At the end of an electric cylinder's rod, a universal joint must be free to turn about the rod while it is pushed and pulled. This part carries the joint and turns in the rod's end. Depths run from the face that meets the joint.

- Joint: 65 mm flange, 30 mm spigot 2 mm high, six M5 threads on a 52 mm circle, 6 mm deep.
- Rod end: its face is 10 mm down, with a 26.3 mm room in it.
- Thrust bearings, 12 × 26 × 4 mm: one from 14 to 18 mm, the other from 36 to 40 mm, with a 12 mm lined bush between. Their washers have no chamfer, so a seat's corner may have a radius of 0.1 mm at most.
- A 2.5 mm washer and an M12 × 1 locknut, 14.4 mm high with its collar, follow.
- An O-ring, 23.5 × 1.5 mm, seals the room.

Load: 7.5 kN both ways. Indoor use, 360 a year.

A flange and a long, slim stub on one axis are a lathe job. I turn them in one piece from C45 and chrome it against wear and rust. It is 58 mm long.

The flange is 65 mm wide and 9 mm thick, which leaves 1 mm to the rod's end. A 30 mm recess, 2.5 mm deep, centres the joint. Six screws come from below in counterbores 5 mm deep, so a 10 mm screw grips 4 mm and fills the joint's 6 mm of thread.

Under the flange, a 26.1 mm boss presses on the upper thrust bearing and carries the O-ring in a 23.9 mm groove. Its corner with the stub is turned to a radius of 0.1 mm at most, so that the bearing's washer seats flat. The stub, 11.97 mm in diameter, runs in the bush and ends in 16 mm of M12 × 1 thread.

Push goes through the boss. Pull goes through the stub, whose weakest place is the 10.5 mm thread relief: 87 mm², or 87 MPa at 7.5 kN before the nut's preload.

The part in build123d (millimetres):

```python
"""Rod flange. z runs up from the stub's threaded end; the face that meets the joint is at z = 58."""

import math
from build123d import *

CLEAR = {3: 3.4, 4: 4.5, 5: 5.5, 6: 6.6, 8: 9}
LEAD_IN = 0.5
YOKE_H = 36
FLANGE_D = 65
YOKE_PCD = 52
SPIGOT_D = 30
RECESS_H = 2.5
LEG_BOLTS = [30 + 60 * k for k in range(6)]
BARREL_L = 292
COVER_T, HOUSING_H = 10, 46
COVER_BORE_D = 9.5
SEAT_H, SEAT_SPIGOT = 24, 9
LOW_BUMPER, LOW_BUMPER_SUNK = (23, 36, 20), 2
HIGH_BUMPER, HIGH_BUMPER_SUNK = (38, 49, 20), 2
CAP_SPIGOT = 12.5
NUT_FLANGE_T = 10
ROD_L = 240
ROD_THREAD, GLAND_THREAD, STUB_THREAD = (32, 1.5, 20), (30, 1, 12), (12, 1, 16)  # diameter, pitch, length
FLATS_L = 14
ROD_FLANGE_T, ROD_FLANGE_BORE_H, SWIVEL_GAP = 9, 5, 1
SWIVEL = (12, 26, 4)
SWIVEL_ROOM = (26.3, 8)
SWIVEL_GROOVE = (23.9, 2)
STUB_WASHER = (13, 24, 2.5)
WORK_STROKE = 150
OVERTRAVEL = 5
STROKE = WORK_STROKE + 2 * OVERTRAVEL
# from here to STUB_Z, heights run up the whole cylinder from the centre of its lower joint
COVER_Z = YOKE_H
HOUSING_Z = COVER_Z + COVER_T
SEAT_Z = HOUSING_Z + HOUSING_H
BARREL_Z = SEAT_Z + SEAT_H
CAP_Z = BARREL_Z + BARREL_L
LOW_BUMPER_Z = BARREL_Z + SEAT_SPIGOT - LOW_BUMPER_SUNK
BUSH_Z = CAP_Z - CAP_SPIGOT + HIGH_BUMPER_SUNK
NUT_Z = LOW_BUMPER_Z + LOW_BUMPER[2]
PISTON_Z = NUT_Z + NUT_FLANGE_T
PISTON_L = BUSH_Z - HIGH_BUMPER[2] - STROKE - PISTON_Z
ROD_Z = PISTON_Z + PISTON_L - ROD_THREAD[2]
GLAND_Z, GLAND_L = ROD_Z + ROD_L - GLAND_THREAD[2], GLAND_THREAD[2] + FLATS_L
SWIVEL_Z = GLAND_Z + GLAND_L - SWIVEL_ROOM[1]  # the floor of the room in the rod's end
STUB_NUT_Z = GLAND_Z - SWIVEL[2] - STUB_WASHER[2]  # the face that bears
STUB_Z = STUB_NUT_Z + 0.5 - STUB_THREAD[2]
STUB_L = GLAND_Z + GLAND_L + SWIVEL_GAP + ROD_FLANGE_T - STUB_Z


def polar(radius, angle):
    return radius * math.cos(math.radians(angle)), radius * math.sin(math.radians(angle))


def bolt_circle(diameter, angles):
    return [polar(diameter / 2, a) for a in angles]


def bevelled(rows):
    """Rows of (diameter, z) or (diameter, z, chamfer) that close to an outline, as (radius, z) with the chamfers cut."""
    corners, out = [Vector(r[0] / 2, r[1]) for r in rows], []
    for k, (row, here) in enumerate(zip(rows, corners)):
        ways = [(corners[k - 1] - here), (corners[(k + 1) % len(rows)] - here)]
        out += [tuple(here + w.normalized() * row[2])[:2] for w in ways] if len(row) > 2 else [tuple(here)[:2]]
    return out


def half_section(outside, inside=None):
    """The sketch that a turned piece is revolved from; both lists run up the axis."""
    inside = inside or [(0, outside[0][1]), (0, outside[-1][1])]
    with BuildSketch(Plane.XZ) as section:
        Polygon(*bevelled([*outside, *inside[::-1]]), align=None)
    return section.sketch


def looking_down(z):
    return Plane((0, 0, z), x_dir=(1, 0, 0), z_dir=(0, 0, -1))


def on(plane, points):
    return [plane.location * Pos(*p) for p in points]


def seat_bore(places, diameter, depth, lead_in=LEAD_IN):
    with Locations(*places):
        Cylinder(diameter / 2, depth, align=DOWN, mode=Mode.SUBTRACT)
        Cone(diameter / 2, diameter / 2 + lead_in, lead_in, align=DOWN, mode=Mode.SUBTRACT)


DOWN = (Align.CENTER, Align.CENTER, Align.MAX)
STUB_D, STUB_RELIEF, BOSS_D = SWIVEL[0] - 0.03, 1.6, SWIVEL_ROOM[0] - 0.2
BOSS_Z = SWIVEL_Z + SWIVEL[2] - STUB_Z
STUB_GROOVE = (BOSS_Z + 1, BOSS_Z + 1 + SWIVEL_GROOVE[1])
STUB_OUTSIDE = [(STUB_D, 0, 0.7), (STUB_D, STUB_THREAD[2]), (STUB_THREAD[0] - 1.5, STUB_THREAD[2]), (STUB_THREAD[0] - 1.5, STUB_THREAD[2] + STUB_RELIEF),
                (STUB_D, STUB_THREAD[2] + STUB_RELIEF), (STUB_D, BOSS_Z), (BOSS_D, BOSS_Z, 0.3),
                (BOSS_D, STUB_GROOVE[0]), (SWIVEL_GROOVE[0], STUB_GROOVE[0]), (SWIVEL_GROOVE[0], STUB_GROOVE[1]), (BOSS_D, STUB_GROOVE[1]),
                (BOSS_D, STUB_L - ROD_FLANGE_T), (FLANGE_D, STUB_L - ROD_FLANGE_T, LEAD_IN), (FLANGE_D, STUB_L, LEAD_IN)]

with BuildPart() as flange:
    revolve(half_section(STUB_OUTSIDE), Axis.Z)
    seat_bore([(0, 0, STUB_L)], SPIGOT_D, RECESS_H)
    with Locations(*on(looking_down(STUB_L - ROD_FLANGE_T), bolt_circle(YOKE_PCD, LEG_BOLTS))):
        CounterBoreHole(CLEAR[5] / 2, COVER_BORE_D / 2, ROD_FLANGE_BORE_H)

result = flange.part
```
